Each folding rear arm of a small quadcopter carries one geared rotor and must survive a 22 N knock at the rotor, from below or sideways. Take the hinge axis as x = 0 and the seam to the lower covers as z = 0: a 6 mm post passes through the hinge between shells at z −2.7 and 5.7; the rotor axis is at x = 68, with a shaft whose shoulders lie at z −4.6 and 23.5 in two bushes, 4 mm outside and 2 mm long; an 8 × 16 mm motor stands at x = 56.45 with its lower face at z −4.7. Cover screws of 1.4 mm enter at x = 28 and at (58.4, ±9), and two 0.6 mm leads leave behind the hinge. Folded, another pod passes at z 7.8 over the first 38 mm. Yearly need: 400,000.

Bending at the hinge end decides the section. I mould the arm in ABS as a channel open below, which leaves room for the leads.

The sleeve is 16.4 mm wide at the hinge and 8 mm deep, with 1.5 mm flanks. Ten millimetres out, the knock gives 22 × 58 = 1,276 N·mm on a modulus of about 44 mm³: 29 MPa, below ABS's yield of about 42. Two braces join the flanks to the hub; their corners need a test. Its top at z 5.5 passes under the other pod.

Beyond the sleeve a neck 9.2 mm wide runs to the pod. There a motor tower and a taller shaft tower are joined by a 1.2 mm web. The bushes sit at the shaft tower's two ends, as far apart as the shaft allows. Six pointed ribs in each seat crush by 0.1 mm, so they grip motor and bushes despite moulding tolerance. A duct beside the motor takes its leads, and six holes vent the cap.

CAD program (CadQuery, mm):

```python
"""Rear arm."""

import math
import cadquery as cq

wall, plate, web_t = 1.1, 1.0, 1.2
draft, rib_draft = 1.0, 0.5  # degrees
play = 0.2  # between mouldings that move
arm_screw = dict(pilot=1.1, boss=3.1)
rear_reach = 68
knuckle_r = 8.2
post_d = 6
hub_d = 9.2
sleeve_end = [(-34.8, 7.3), (-31.8, 4.8)]  # clipped corner, measured from the rotor
sleeve_h, sleeve_depth, sleeve_bevel = 5.5, 2.5, 0.6  # heights
neck_w, neck_h = 9.2, 4.3  # height
flank_t, brace_l, brace_t = 1.5, 8, 2.2  # the flanks run at full depth from the knuckle to the motor tower, and two braces tie them to the hub
channel_end = [(-37.5, 7.35), (-31.8, 3.6)]  # inside, the flanks turn more gently to the neck
pod_r = 11.7
pod_h = 4.6
pod_side = [(-21.3, 4.9), (-19, 7.6), (-7.6, 11.6)]  # measured from the rotor
pod_screw = (-9.6, 9)  # from the rotor; the gear cover's bays round the screws stay 0.5 clear of the teeth
sleeve_screw = -40  # from the rotor
hump_r, hump_h, hump_slope = (6.8, 4.2), 1.8, 30  # height
lead_window, lead_window_h = 68, 3  # half angle and height of the slot for the motor leads
key_at, corner_key, key_depth = (0, 70, -70), -18.4, 1.2  # ribs that locate the gear cover; two more, in the pod's clipped corners, face the body
module = 0.3
pinion_teeth = 12
gear_teeth = 65
centres = module * (pinion_teeth + gear_teeth) / 2
motor_d = 8
motor_l = 16
motor_z = -4.7
motor_tower_d, motor_tower_h, socket_z = 10.6, 13.3, -3.5  # heights
crush_ribs, crush, seat_play = 6, 0.1, 0.15  # pointed ribs that the motor and the bushes flatten
vent_d, vent_circle, vents = 1.3, 5.2, 6
tag_room, duct_w, duct_l = 0.8, 1.9, 6.3  # for the leads, from the motor's axis
shaft_tower_d, shaft_tower_h, shaft_tower_z = 6.6, 23.5, -4.4  # heights
gusset_h = 19
bush_d = 4
bush_l = 2


def tan(degrees):
    return math.tan(math.radians(degrees))


def polar(r, degrees):
    return r * math.cos(math.radians(degrees)), r * math.sin(math.radians(degrees))


def about_x(half):
    """A closed outline from its half on +y, which runs toward +x."""
    return [*[(x, -y) for x, y in half], *half[::-1]]


def inset(points, by):
    """An anticlockwise outline moved inward."""
    moved = []
    for a, b, c in zip([points[-1], *points], points, [*points[1:], points[0]]):
        p = (cq.Vector(b) - cq.Vector(a)).normalized()
        q = (cq.Vector(c) - cq.Vector(b)).normalized()
        step = by / (1 + p.dot(q))
        moved.append((b[0] - (p.y + q.y) * step, b[1] + (p.x + q.x) * step))
    return moved


def shape(points):
    return cq.Sketch().polygon([*points, points[0]])


def oblong(x, y, w, l):
    return cq.Sketch().push([(x, y)]).rect(w, l)


def drafted(sketch, start, end, taper=draft):
    """The sketch drawn from one height to another, up or down; it narrows on its way."""
    solid = cq.Workplane("XY").placeSketch(sketch).extrude(abs(end - start), taper=taper)
    return (solid if end > start else solid.mirror("XY")).translate((0, 0, start))


def bosses(spots, d, start, end, taper=rib_draft):
    """Round bosses or cored holes, d across where they start."""
    high, way = abs(end - start), cq.Vector(0, 0, math.copysign(1, end - start))
    return cq.Workplane("XY").newObject([
        cq.Solid.makeCone(d / 2, d / 2 - high * tan(taper), high, cq.Vector(x, y, start), way)
        for x, y in spots
    ])


def holes(spots, d, start, end):
    return cq.Workplane("XY", origin=(0, 0, start)).pushPoints(spots).circle(d / 2).extrude(end - start)


def sleeve_plan(reach, less=0, end=sleeve_end):
    """The knuckle and the wide part of an arm."""
    r = knuckle_r - less
    corners = inset(about_x([(-knuckle_r, knuckle_r), (0, knuckle_r), *[(reach + x, y) for x, y in end]]), less)[2:-2]
    outline = (
        cq.Workplane("XY")
        .polyline([(0, -r), *corners, (0, r)])
        .threePointArc((-r, 0), (0, -r))
        .close()
    )
    return cq.Sketch().face(outline.val())


def neck_plan(reach, less=0, start=sleeve_end[1][0] - 3, end=-centres - 2):
    """From inside the sleeve to the motor tower; start and end are measured from the rotor."""
    return oblong(reach + (start + end) / 2, 0, end - start, neck_w - 2 * less)


def outboard(plan, reach, x=0):
    """All of an arm's plan that lies beyond x."""
    return plan.push([(x + reach / 2, 0)]).rect(reach, 4 * knuckle_r, mode="i")


def pod_plan(x, less=0):
    """The drop-shaped pod round a rotor at x."""
    r = pod_r - less
    corners = inset(about_x([*pod_side, (0, pod_r), (pod_r, pod_r)]), less)
    side = [(x + u, -v) for u, v in corners[:len(pod_side)]]
    outline = (
        cq.Workplane("XY")
        .polyline([(x, r), *side[::-1], *[(u, -v) for u, v in side], (x, -r)])
        .threePointArc((x + r, 0), (x, r))
        .close()
    )
    return cq.Sketch().face(outline.val())


def hump_plan(reach, less=0):
    """The swelling that joins the two towers."""
    big, small = (r - less for r in hump_r)
    lean = math.degrees(math.acos((big - small) / centres))
    (ax, ay), (bx, by), motor = polar(big, lean), polar(small, lean), reach - centres
    outline = (
        cq.Workplane("XY")
        .moveTo(motor + ax, -ay)
        .lineTo(reach + bx, -by)
        .threePointArc((reach + small, 0), (reach + bx, by))
        .lineTo(motor + ax, ay)
        .threePointArc((motor - big, 0), (motor + ax, -ay))
        .close()
    )
    return cq.Sketch().face(outline.val())


def lead_window_plan(r):
    return shape([polar(r, 180 + lead_window * k / 2) for k in (-2, -1, 0, 1, 2)] + [(0, 0)])


def pod_screws(x):
    return [(x + pod_screw[0], side * pod_screw[1]) for side in (1, -1)]


def ribbed_seat(x, d, mouth, stop):
    """A drafted seat whose pointed ribs stand straight, so that they centre and grip a can or bush of diameter d."""
    way, wide = math.copysign(1, stop - mouth), d + 2 * seat_play + 2 * abs(stop - mouth) * tan(rib_draft) / 3
    tip = d / 2 - crush
    rib = cq.Workplane(obj=cq.Solid.makeLoft([
        cq.Wire.makePolygon(
            [cq.Vector(tip, 0, z), cq.Vector(tip + 0.5, -half, z), cq.Vector(tip + 0.5, half, z)], close=True
        )
        for z, half in ((mouth + 0.4 * way, 0.25), (stop, 0.4))
    ]))
    seat = bosses([(x, 0)], wide, mouth, stop)
    for k in range(crush_ribs):
        seat = seat.cut(rib.rotate((0, 0, 0), (0, 0, 1), 360 * (k + 0.5) / crush_ribs).translate((x, 0, 0)))
    return seat.union(bosses([(x, 0)], wide + 0.3, mouth, mouth + 0.4 * way, 30))


def web(reach):
    """The gusset from the motor tower up the shaft tower."""
    foot, start, end = pod_h + wall, reach - centres + motor_d / 2, reach - bush_d / 2
    above = (
        cq.Workplane("XZ", origin=(start + wall, 0, motor_tower_h - wall))
        .polyline([(-10, -20), (10, 20), (-10, 20)])
        .close()
        .extrude(web_t, both=True)
    )
    return drafted(oblong((start + end) / 2, 0, end - start, web_t + 0.1), foot, gusset_h, rib_draft).cut(above)


reach = rear_reach

motor, motor_top, cap = reach - centres, motor_z + motor_l, motor_z + motor_l + tag_room

# Sleeve, pod and neck
sleeve = drafted(sleeve_plan(reach), 0, sleeve_h).faces(">Z").edges().chamfer(sleeve_bevel)
pod = drafted(pod_plan(reach), 0, pod_h).faces(">Z").edges().chamfer(sleeve_bevel / 2)
duct = oblong(motor - duct_l / 2, 0, duct_l + 2 * wall, duct_w + 2 * wall).reset().vertices().fillet(1.2)
corner_keys = (
    pod_plan(reach, plate + 0.05)
    .push([(reach + corner_key - 0.6, 0)])
    .rect(1.2, neck_w + 3, mode="i")
)
part = (
    sleeve.union(pod)
    .union(drafted(neck_plan(reach, end=pod_side[0][0] + 1), 0, neck_h))
    .union(drafted(hump_plan(reach), pod_h, pod_h + hump_h, hump_slope))
    .union(drafted(duct, pod_h - wall, motor_tower_h, rib_draft))
    .union(drafted(outboard(sleeve_plan(reach), reach), 0, -sleeve_depth))
    .union(drafted(neck_plan(reach), 0, -sleeve_depth))
    .union(drafted(corner_keys, 0, -key_depth, 3))
)

# Hollow; the neck's flanks run on through the pod to the motor tower
pod_room = (
    drafted(outboard(pod_plan(reach, wall), reach, reach + corner_key), 0, pod_h - wall)
    .union(drafted(hump_plan(reach, wall), pod_h - wall, pod_h + hump_h - wall, hump_slope / 2))
    .cut(drafted(neck_plan(reach, -0.1, end=-centres - 1.9), pod_h + hump_h, 0, rib_draft))
)
part = (
    part.cut(pod_room)
    .cut(drafted(sleeve_plan(reach, flank_t, channel_end), -sleeve_depth, sleeve_h - wall, rib_draft))
    .cut(drafted(neck_plan(reach, flank_t, end=-centres), -sleeve_depth, neck_h - wall, rib_draft))
    .cut(drafted(lead_window_plan(1.5 * knuckle_r), 0, lead_window_h, 3))
)

# Motor tower, shaft tower and the web between them
part = (
    part.union(bosses([(motor, 0)], motor_tower_d, pod_h + wall, motor_tower_h))
    .faces(">Z").edges().chamfer(0.3)
)
part = (
    part.union(bosses([(motor, 0)], motor_tower_d - 0.05, pod_h + wall, socket_z))
    .union(bosses([(reach, 0)], shaft_tower_d, pod_h + wall, shaft_tower_h))
    .union(bosses([(reach, 0)], shaft_tower_d - 0.3, pod_h + wall, shaft_tower_z))
    .union(web(reach))
    .union(drafted(oblong(reach - centres / 2 + 1, 0, centres - motor_d + 1, web_t), pod_h + wall, socket_z + 1, rib_draft))
)

# Ribbed motor seat with its stop, lead duct and vents
part = (
    part.cut(ribbed_seat(motor, motor_d, socket_z, motor_top))
    .cut(holes([(motor, 0)], motor_d - 1.3, motor_top, cap))
    .cut(drafted(oblong(motor - duct_l / 2 - 0.1, 0, duct_l, duct_w + 0.3), socket_z, cap, rib_draft))
    .cut(
        cq.Workplane("XY", origin=(motor, 0, cap))
        .polarArray(vent_circle / 2, 30, 360, vents)
        .circle(vent_d / 2)
        .extrude(motor_tower_h - cap)
    )
)

# Ribbed bush seats
middle = (shaft_tower_z + shaft_tower_h) / 2
for end, way in ((shaft_tower_z, 1), (shaft_tower_h, -1)):
    part = part.cut(ribbed_seat(reach, bush_d, end, end + way * bush_l))
    part = part.cut(bosses([(reach, 0)], bush_d - 0.5, end, middle))

# Hinge hub with its braces, under which the leads pass; screw bosses and the keys for the gear cover
part = part.union(bosses([(0, 0)], hub_d + 0.1, sleeve_h - wall, 0))
root, flank = hub_d / 2 - 0.1, knuckle_r - 0.5
brace = [(0, root - brace_t), (brace_l + brace_t, flank - brace_t / 2), (brace_l, flank), (0, root)]
for side in (1, -1):
    part = part.union(drafted(shape([(x, side * y) for x, y in brace[::side]]), sleeve_h - wall, 0, rib_draft))
part = (
    part.cut(bosses([(0, 0)], post_d + play + 0.1, 0, sleeve_h))
    .cut(bosses([(0, 0)], post_d + 0.8, sleeve_h, sleeve_h - 0.4, 45))
    .union(bosses([(reach + sleeve_screw, 0)], arm_screw["boss"] + 0.1, sleeve_h - wall, 0))
    .cut(bosses([(reach + sleeve_screw, 0)], arm_screw["pilot"] + 0.04, 0, sleeve_h - wall))
    .union(bosses(pod_screws(reach), arm_screw["boss"], pod_h - wall / 2, 0))
    .cut(bosses(pod_screws(reach), arm_screw["pilot"] + 0.04, 0, pod_h))
    .cut(holes(pod_screws(reach), 1.9, pod_h - 0.5, pod_h))
)
rim = reach + pod_r
for turn in key_at:
    for key in (
        drafted(oblong(rim - 1.35, 0, 1.8, 1.6), pod_h - wall / 2, 0, rib_draft),
        drafted(oblong(rim - plate - 0.6, 0, wall, 1.4), 0, -key_depth, 3),
    ):
        part = part.union(key.rotate((reach, 0, 0), (reach, 0, 1), turn))

result = part
```
